- Front edge of a cold work surface, where the user's wrists rest and wax is scraped off.
- Datum: unit's centre x, front face y, bench z, in mm.
- Base front wall below: outer face y 0, top edge z 51.
- Deck side plates at both ends: inner faces x ±238.5.
- Cold plate behind: top z 82, with a folded front skirt at y 34 that reaches down to z 72. A silicone bead must fill a 2 mm gap between skirt and rail, and the surfaces must be level so that a plastic scraper runs across.
- A hand may lean on it with 100 N.
- Wax, meltwater, detergent and 70% ethanol reach it daily.
- Needed: 300 a year.

A scraper has to run off the plate without catching, so the rail's highest line comes out at z 82.1, level with the plate within 0.1 mm. From there the top falls 10° towards the user and rolls over a 30 mm radius into the front face. There is no sharp edge under the wrist.

At the back the sheet turns down to z 72, as deep as the plate's skirt. That gives the silicone two parallel walls, 2 mm apart and straight for 7 mm. A bare sheet edge would give it almost nothing to hold.

It is 1.5 mm DC01, laser cut, 477 mm long to fit between the side plates, then welded to them and powder coated. The large radius is rolled first and the skirt bent after it with a gooseneck tool, because the skirt would be in the way of the rolling.

The lower edge stands on the base wall, which takes part of a leaning hand's load. Lasting set under 100 N is to be tested.

The model, in CadQuery:

```python
"""Front rail."""

from math import cos, radians, tan
import cadquery as cq

W = 480
T, CORNER_R = 1.5, 30
DECK_Z = 51
PLATE_Z = 82
LEAN = 10
RAIL_Y = 32
RAIL_Z = 77
SKIRT = 10


def block(inset=0):
    """The rail's filled section, drawn in by inset, along its full length.

    Here back is the user's side (y 0) and front the cold plate's (y 32).
    """
    back, front = inset, RAIL_Y - inset
    top = RAIL_Z - inset / cos(radians(LEAN))
    slope = tan(radians(LEAN))
    return (
        cq.Workplane("YZ")
        .polyline([
            (back, DECK_Z),
            (front, DECK_Z),
            (front, top + front * slope),
            (back, top + back * slope),
        ])
        .close()
        .extrude(W / 2 - T, both=True)
        .edges("|X").edges(">>Z[-2]").fillet(CORNER_R - inset)
        .edges("|X").edges(">Z").fillet(2 * T - inset)
    )


# The skirt beside the cold plate ends at z 72; only the user's side reaches down to z 51
below_skirt = (
    cq.Workplane("XY")
    .box(W, RAIL_Y, PLATE_Z - SKIRT - DECK_Z, centered=(True, False, False))
    .translate((0, RAIL_Y / 2, DECK_Z))
)

result = block().cut(block(T)).cut(below_skirt)
```
